The slider of a rodless air cylinder has an open channel, 20 mm wide, through which a dust band runs; this cover closes it and keeps the two scrapers at its ends from lifting. The slider's face is 157.7 mm long and 34 mm wide, with four M3 threads on 134 × 27 mm about its centre. It works between two end covers 158 mm apart, and the carriage's table is only 3.4 mm from the slider's face, screw heads included. The scrapers' bodies reach 78.5 mm either side of the middle and push with a few newtons. The place is dusty, and the cover comes off whenever the band is changed. The yearly number is 800.

Space decides the thickness. An M3 button head is 1.65 mm high, so of the 3.4 mm gap no more than 1.75 mm is left for the cover and its clearance. Sheet of 0.76 mm leaves about 1 mm free, and it is stiff enough over a 20 mm channel that carries only the scrapers' push.

A flat blank does the job: 157 × 34 mm, which covers both scrapers' bodies to their ends and stays inside the end covers. Corners have a 1.5 mm radius, so they don't cut the fitter's hands. Four 3.4 mm holes take the screws.

At 800 a year, laser cutting needs no tool. Stainless steel 304 needs no coating, which repeated removal would scratch.

CAD program (CadQuery, mm):

```python
"""Top cover."""

import cadquery as cq

SLIDER_W = 17
PAD_W = 13.5
TOP_COVER_T, TOP_COVER_SCREW_X = 0.76, 67
SCRAPER_END = 78.5
CLEARANCE = {3: 3.4, 4: 4.5, 5: 5.5, 6: 6.6, 8: 9}
TOP_COVER_SIZE, TOP_COVER_R = (2 * SCRAPER_END, 2 * SLIDER_W), 1.5

result = (
    cq.Workplane("XY")
    .rect(*TOP_COVER_SIZE)
    .extrude(TOP_COVER_T)
    .edges("|Z")
    .fillet(TOP_COVER_R)
    .faces(">Z")
    .workplane(origin=(0, 0, TOP_COVER_T))
    .rarray(2 * TOP_COVER_SCREW_X, 2 * PAD_W, 2, 2)
    .hole(CLEARANCE[3])
)
```
